A quadcopter's battery slides onto this top plate, which also clamps the four arms from above. Datum: frame centre, x forward, y left, mm.
- The pack's plate, 53.5 wide, slides over the top from behind, so nothing may stand proud there.
- M3 screws from above at (20, 0), (44.5, ±25), (48, ±13), (-6.5, ±29), (-11, ±12.5), (-72.5, ±24) and (-68.5, ±12).
- Two rails on top, each held by M3 screws at x = -60.5, -27.5 and 23.5, y = ±30.
- Two 9 mm latch studs rise through it at (-35.5, ±12.5). They swing down and slightly back by 10° about a line at x = -16.5.
- A radio receiver, 18 × 11, hangs underneath at (-53.3, 18.5).
- These bear on the underside too: a brace between the rear arms, from x = -73.5 to -63; two standoffs at (-72.5, ±24); the arms' lock, which the screw at (20, 0) draws up; and the studs' leaf spring, which is clamped at the screws at (-11, ±12.5) and presses up close beside each stud, on its inner side.
- Loads: the 7 N pack at up to 5.4 g; each arm lifts with 23 N, about 120 mm outside the plate's edge.
- Mass counts. 300 a year, outdoors.

The sliding pack decides the top face: all 13 screws are countersunk. A head's seat takes about 1.8 of the 3 mm thickness and leaves 1.2 mm under it.

The plate is 7075-T6, 131.5 × 71 mm, since it has to hold the arm roots down and take clinched nuts. Six 4.2 mm holes are for those nuts, which receive the rails' screws from above. The nuts must be the hardened kind, because 7075-T6 is too hard for common ones to clinch in.

Weight comes out of the underside, where the pack can't catch. Eleven pockets, 2 mm deep, save about 17 g. They leave full thickness where arms, brace and screws bear, and a land 2.1 mm wide beside each stud's opening for the leaf spring, and one of them takes the receiver. Pocketing and routing are done from that side in one set-up; the countersinks follow in a jig.

The studs' openings are slots, 9.8 mm wide and 11 mm long, with the extra length to the rear, because the studs swing back as they sink.

CAD program (CadQuery, mm):

```python
"""Deck."""

import cadquery as cq

SIDES = (1, -1)  # left, right
DECK_T = 3
M3_CLEAR = 3.2
M3_SINK = 6.72
PRESS_NUT_HOLE = 4.2
LOCK_X = 20
FRONT_ROOT_SCREW, FRONT_POST = (44.5, 25), (48, 13)
REAR_ROOT_SCREW = (-6.5, 29)
LEAF_POST = (-11, 12.5)
TAIL_POST = (-72.5, 24)
BRACE_SCREW = (-68.5, 12)
DECK_BACK, DECK_FRONT, DECK_HALF = -77, 54.5, 35.5
RAIL_SCREW_Y = 30
RAIL_SCREW_X = (-60.5, -27.5, 23.5)
DECK_POCKET_DEPTH = 2
STUD, STUD_D = (-35.5, 12.5), 9


def both(*points):
    """Places on the left side, with their twins on the right."""
    return [(x, side * y) for x, y in points for side in SIDES]


def mirrored(half):
    """The corners of a left half, followed by those of the right half."""
    return half + [(x, -y) for x, y in reversed(half)]


def pocket(corners, radius=2.1):
    """A pocket's volume, up from the underside, with rounded corners."""
    return cq.Workplane("XY").polyline(corners).close().extrude(DECK_POCKET_DEPTH).edges("|Z").fillet(radius)


def panel(x0, x1, y0, y1):
    return pocket([(x0, y0), (x1, y0), (x1, y1), (x0, y1)])


RAIL_SCREWS = [(x, RAIL_SCREW_Y) for x in RAIL_SCREW_X]
DECK_SCREWS = [(LOCK_X, 0), *both(FRONT_ROOT_SCREW, FRONT_POST, REAR_ROOT_SCREW, LEAF_POST, TAIL_POST, BRACE_SCREW)]


def deck_outline():
    corners = mirrored([(DECK_FRONT, 21), (47, DECK_HALF), (DECK_BACK, DECK_HALF)])
    return (
        cq.Workplane("XY")
        .polyline(corners).close()
        .extrude(DECK_T)
        .edges("|Z").edges(">>X[1]").fillet(7)
        .edges("|Z").edges(">X").fillet(8)
        .edges("|Z").edges("<X").fillet(6)
    )


def deck_pockets():
    """Pockets in the underside, clear of where arms, brace, leaf and nuts bear."""
    pockets = [
        panel(-63, -43.5, -25, 25),
        panel(-41.5, -30.5, -5.5, 5.5),
        panel(-28.5, -17, -24.7, 24.7),
        panel(-15, -6.5, -7, 7),
        panel(30, 51, -6.5, 6.5),
    ]
    for s in SIDES:
        pockets += [
            panel(-55, -33, s * 26.7, s * 33.5),
            panel(8, 18, s * 26.7, s * 33.5),
            pocket([(x, s * y) for x, y in ((14, 6.5), (26, 6.5), (32, 24.7), (11, 24.7))]),
        ]
    return pockets


def make_deck():
    deck = (
        deck_outline()
        .faces(">Z").workplane(origin=(0, 0, 0))
        .pushPoints(both((STUD[0] - 0.6, STUD[1])))  # the studs swing back as they sink
        .slot2D(1.2 + STUD_D + 0.8, STUD_D + 0.8)
        .cutThruAll()
        .pushPoints(DECK_SCREWS)
        .cskHole(M3_CLEAR, M3_SINK, 90)
        .pushPoints(both(*RAIL_SCREWS))
        .hole(PRESS_NUT_HOLE)
    )
    for tool in deck_pockets():
        deck = deck.cut(tool)
    return deck


result = make_deck()
```
